- Drives the rubber diaphragm of a small air pump from a crank.
- Datum: centre of the crank's ball bearing; z toward the diaphragm, y toward the motor.
- Bearing: 8 mm outside, 2.5 mm wide. It circles at a 0.5 mm radius, 100 turns a second, and the rod rocks ±2°.
- Diaphragm: 3.6 mm hole, hub 6 mm across and 1.25 mm thick, underside at z = 13.55. It must be squeezed to 1.0 mm under a 6 mm clamp disc. The disc's 2.2 mm tapping screw ends at z = 8.05.
- Load: 20 kPa on 78.5 mm², or 1.6 N each way.
- Room: motor screw heads at y = 2.9; a socket 6.7 mm from the shaft's axis, on the side away from the diaphragm. From z = 7.5 up, 4.5 mm is free toward the motor.
- Runs up to 1.6 h a day at 5 to 40 °C.
- Quantity: 30,000 a year.

At 100 strokes a second, 1.6 h of pumping is 576,000 load cycles a day. Acetal stands up well to repeated load, is light to shake back and forth, and moulds to size, so the rod is one injection moulding.

- **Eye:** bored 7.92 mm, 0.08 mm tight on the bearing. That stretches it 0.08 / 7.92 = 1%, which acetal bears. A lip of 7.2 mm bore on the motor side stops the outer ring.
- **Outside of the eye:** 10.6 mm. Swinging 0.5 mm, it reaches 5.8 mm from the shaft and clears the socket by 0.9 mm. It is 3.8 mm wide and passes the screw heads by 1 mm.
- **Top:** a 6 mm shoulder carries the diaphragm's hub. A boss 3.6 mm across and 1.0 mm high stands through the hole, and the clamp disc lands on it. The squeeze is thus always 20%, however tight the screw.
- **Shank:** 4.4 mm, which leaves 1.3 mm of wall round the 1.75 mm pilot hole. The screw reaches 6.5 mm into the rod.

CAD program (FreeCAD, mm):

```python
"""Pump rod."""

import FreeCAD as App
import Part
from FreeCAD import Vector

PILOT_D = 1.75
MOTOR_FLATS = 15.1
ROD_EYE_D = 10.6
ROD_EYE_WIDE = 3.8
BEARING_D = 8
BEARING_WIDE = 2.5
PISTON_D = 6
PISTON_BOSS_D = 3.6
DIAPHRAGM_SEAT = 1
BRACKET_Z = MOTOR_FLATS / 2
DIAPHRAGM_Z = BRACKET_Z + 6
CHAMBER_Z = DIAPHRAGM_Z + DIAPHRAGM_SEAT


def turned(points):
    """A solid of revolution about z from (radius, z) corners."""
    corners = [Vector(r, 0, z) for r, z in points]
    profile = Part.Face(Part.makePolygon(corners + corners[:1]))
    return profile.revolve(Vector(0, 0, 0), Vector(0, 0, 1), 360)


def bearing_seat():
    """0.08 tight on the outer ring, which stops at a lip."""
    return Part.makeCylinder(BEARING_D / 2 - 0.04, ROD_EYE_WIDE, Vector(0, BEARING_WIDE / 2, 0), Vector(0, -1, 0))


# the clamp plate seats on its boss
rod = Part.makeCylinder(ROD_EYE_D / 2, ROD_EYE_WIDE, Vector(0, ROD_EYE_WIDE / 2, 0), Vector(0, -1, 0))
rod = rod.fuse(turned([(0, 4.5), (1.7, 4.5), (1.7, 5.5), (2.2, 6.5), (2.2, DIAPHRAGM_Z - 2), (PISTON_D / 2, DIAPHRAGM_Z - 1.2),
                       (PISTON_D / 2, DIAPHRAGM_Z), (PISTON_BOSS_D / 2, DIAPHRAGM_Z), (PISTON_BOSS_D / 2, CHAMBER_Z), (0, CHAMBER_Z)]))
rod = rod.removeSplitter()
rod = rod.cut(bearing_seat())
rod = rod.cut(Part.makeCylinder(BEARING_D / 2 - 0.4, ROD_EYE_WIDE, Vector(0, ROD_EYE_WIDE / 2, 0), Vector(0, -1, 0)))
rod = rod.cut(Part.makeCylinder(PILOT_D / 2, 7.2, Vector(0, 0, CHAMBER_Z), Vector(0, 0, -1)))

result = rod.removeSplitter()
Part.show(result)
```
